This plate joins a linear axis's base to its drive housing, 12 mm apart. Heights are from the base's underside, sideways sizes from the centre line.

Base side: M5 threads at ±22.5, height 5.5, and ±48.5, height 19.5; 4 mm dowels at ±34, height 18. Housing side: M5 threads at ±23.5, heights 29 and 51; dowels at ±23.5, height 40.

A belt loop, 25 wide and 37 high, passes through at height 40. The cover rests at height 67 and is held by 3 mm pins at ±26, height 63. Buffers with M4 studs face the carriage at ±34, height 53.5. If they are crushed, the carriage's grease nipples, 8 long at ±54, height 54.5, must not strike.

Three 2.5 mm leads with plugs already fitted leave at one side, height 12; one comes from the opposite side. A slit silicone bush, 5.6 inside, 7 outside and 4 long, is slipped over all three and pressed into the plate. Belt pull presses the joint with 1,200 N. Make 500 a year.

Both faces carry located joints, so the plate is milled from 12 mm 6061-T6 in two set-ups.

The base screws enter from the housing side and the housing screws from the base side. All heads sink 5.5 mm, leaving 6.5 mm under them, so the housing is bolted on first. In each dowel pair one hole is a short slot pointing at the other, which forgives small errors in spacing.

A 30 × 45 window leaves 2.5 mm beside the belt and 4 mm above and below. Notches 9 mm deep swallow the 8 mm nipples, so the carriage would meet the plate before they do.

Fitted plugs cannot be threaded through a hole. One lead therefore lies in a 3 × 3 groove across the base face, and all three enter a 6.8 mm hole through a notch open to the edge. The hole is 0.2 mm smaller than the bush, which holds it in place. The upper outline steps in to follow the cover.

The model, in build123d:

```python
"""Drive end plate. The face that meets the base is x = 0."""

import math
from build123d import *

PX = (1, 0, 0)
NX = (-1, 0, 0)
PY = (0, 1, 0)
NZ = (0, 0, -1)
SIDES = (-1, 1)
CORNERS = [(a, b) for a in SIDES for b in SIDES]
PITCH = {3: 0.5, 4: 0.7, 5: 0.8, 6: 1.0}
CLEAR = {3: 3.4, 4: 4.5, 5: 5.5}
COUNTERBORE = {3: (6, 3.5), 4: (8, 4.4), 5: (9, 5.5)}  # diameter, depth
RUN_OUT = 2  # pitches of drilled hole under a thread
DOWEL_D = 4
DOWEL_DEPTH = 6.5
DOWEL_SLOT = (DOWEL_D + 1, DOWEL_D + 0.03)  # an end plate takes the near dowel of each pair in a slot that points at the far one
WIDTH = 120
HEIGHT = 70
AXIS_Z = 40
SIDE_Y = WIDTH / 2
EDGE_CHAMFER = 1
SEAT_Z = 25
PORTS = [(22.5, 5.5, 0), (48.5, 19.5, 135)]  # M5 screw ports: y, z and the way they open
END_SCREWS = [(s * y, z) for y, z, _ in PORTS for s in SIDES]
RAIL_Y = 34
BLOCK_H = 24
BASE_DOWELS = [(s * RAIL_Y, 18) for s in SIDES]
COVER_T = 3
RIB_Y = 26
RIB_SCREW_Z = 63
COVER_PIN_D = 3
COVER_SEAT_Z = HEIGHT - COVER_T
PLATE_T = 12
PLATE_FLANK = [(SIDE_Y - EDGE_CHAMFER, 0, 0), (SIDE_Y, EDGE_CHAMFER, 0), (SIDE_Y, 55, 0), (58, 57, 0), (54, 57, 3.5), (49.5, 59.7, 0),
               (46.5, 59.7, 3.5), (43, 63.2, 0), (32, COVER_SEAT_Z, 0)]  # y, z, corner radius
WINDOW_W, WINDOW_H, WINDOW_R = 30, 45, 4.5  # for both runs of the belt
LEAD_Z, LEAD_GROOVE, LEAD_GROOVE_Y = 12, 3, -57  # the home sensor's lead crosses in a groove of the drive end plate
LEAD_NOTCH_Y, LEAD_EXIT = 46, (55, LEAD_Z)  # all three leads are laid into a notch in that plate's far edge
LEAD_BUSH = (5.6, 7, 4)
BUSH_SQUEEZE = 0.2
LEAD_EXIT_D = LEAD_BUSH[1] - BUSH_SQUEEZE
NIPPLE_NOTCH, NIPPLE_NOTCH_DEPTH, NOTCH_R = (7, 13), 9, 3.5  # deeper than a grease nipple is long, so that only the buffers strike
BUFFER_Z = 53.5
BUFFER_THREAD = 7.5
BUFFERS = [(s * RAIL_Y, BUFFER_Z) for s in SIDES]
CARRIAGE_Z = SEAT_Z + BLOCK_H
GREASE_Z = 5.5
NIPPLE_Y = 54
NIPPLE_NOTCHES = [(s * NIPPLE_Y, CARRIAGE_Z + GREASE_Z + NIPPLE_NOTCH[1] / 2 - NOTCH_R) for s in SIDES]
MOUNT_Y = 23.5
MOUNT_Z = 11
MOUNT_SCREWS = [(a * MOUNT_Y, b * MOUNT_Z) for a, b in CORNERS]


def facing(way, point=(0, 0, 0)):
    """A place whose z points that way."""
    return Plane(origin=point, x_dir=PY if way[0] else PX, z_dir=way).location


def on(way, points):
    return Locations(*[facing(way, p) for p in points])


def both_sides(flank):
    """An outline from its +y half."""
    return [*flank, *[(-p[0], *p[1:]) for p in reversed(flank)]]


def near(vertices, points):
    return [v for v in vertices if any(math.dist((v.X, v.Y), p[:2]) < 1e-4 for p in points)]


def drill_depth(size, thread):
    return thread + RUN_OUT * PITCH[size]


class TappedHole(BasePartObject):
    """A blind metric thread with the drilled hole under it."""

    def __init__(self, size, thread):
        core = Solid.make_cylinder((size - PITCH[size]) / 2, drill_depth(size, thread), Plane(origin=(0, 0, 0), z_dir=NZ))
        super().__init__(Solid.make_cylinder(size / 2, thread, Plane(origin=(0, 0, 0), z_dir=NZ)) + core, mode=Mode.SUBTRACT)


class Bore(BasePartObject):
    """A plain hole into the face, with a lead-in or a countersink of 90 degrees at its mouth."""

    def __init__(self, d, depth, lead=0.0):
        down = Plane(origin=(0, 0, 0), z_dir=NZ)
        hole = Solid.make_cylinder(d / 2, depth, down)
        super().__init__(hole + Solid.make_cone(d / 2 + lead, d / 2, lead, down) if lead else hole, mode=Mode.SUBTRACT)


class DowelSlot(BasePartObject):
    """A blind slot along x, with a lead-in at its mouth."""

    def __init__(self, lead):
        with BuildPart() as slot:
            for amount, taper in ((lead - DOWEL_DEPTH, 0), (lead, -45)):
                with BuildSketch(Plane.XY.offset(-lead)):
                    SlotOverall(*DOWEL_SLOT)
                extrude(amount=amount, taper=taper)
        super().__init__(slot.part, mode=Mode.SUBTRACT)


def dowel_seats(way, points):
    near_dowel, far_dowel = points
    with on(way, [near_dowel]):
        DowelSlot(0.3)
    with on(way, [far_dowel]):
        Bore(DOWEL_D, DOWEL_DEPTH, 0.3)


def screw_seat(size, through):
    Bore(*COUNTERBORE[size])
    Bore(CLEAR[size], through)


def plate_outline():
    with BuildSketch(Plane.YZ) as outline:
        Polygon(*[p[:2] for p in both_sides(PLATE_FLANK)], align=None)
        for corner in both_sides(PLATE_FLANK):
            if corner[2]:
                fillet(near(outline.vertices(), [corner]), corner[2])
    return outline.sketch


with BuildPart() as plate:
    extrude(plate_outline(), amount=PLATE_T, dir=NX)
    with BuildSketch(Plane.YZ):
        with Locations((0, AXIS_Z)):
            RectangleRounded(WINDOW_W, WINDOW_H, WINDOW_R)
        with Locations(LEAD_EXIT):
            Circle(LEAD_EXIT_D / 2)
        with Locations((SIDE_Y, LEAD_Z)):
            SlotOverall(2 * (SIDE_Y - LEAD_NOTCH_Y), LEAD_GROOVE)
    extrude(amount=-PLATE_T, mode=Mode.SUBTRACT)
    with BuildSketch(Plane.YZ):
        with Locations((0, LEAD_Z)):
            SlotCenterToCenter(-2 * LEAD_GROOVE_Y, LEAD_GROOVE)
    extrude(amount=-LEAD_GROOVE, mode=Mode.SUBTRACT)
    with on(NX, [(-PLATE_T, y, z) for y, z in END_SCREWS]):
        screw_seat(5, PLATE_T)
    with on(PX, [(0, y, AXIS_Z + z) for y, z in MOUNT_SCREWS]):
        screw_seat(5, PLATE_T)
    dowel_seats(PX, [(0, y, z) for y, z in BASE_DOWELS])
    dowel_seats(NX, [(-PLATE_T, s * MOUNT_Y, AXIS_Z) for s in SIDES])
    with on(PX, [(0, y, z) for y, z in BUFFERS]):
        TappedHole(4, BUFFER_THREAD)
    with on(PX, [(0, s * RIB_Y, RIB_SCREW_Z) for s in SIDES]):
        Bore(COVER_PIN_D, DOWEL_DEPTH, 0.3)
    with BuildSketch(Plane.YZ):
        with Locations(NIPPLE_NOTCHES):
            SlotOverall(*NIPPLE_NOTCH[::-1], rotation=90)
    extrude(amount=-NIPPLE_NOTCH_DEPTH, mode=Mode.SUBTRACT)

result = plate.part
```
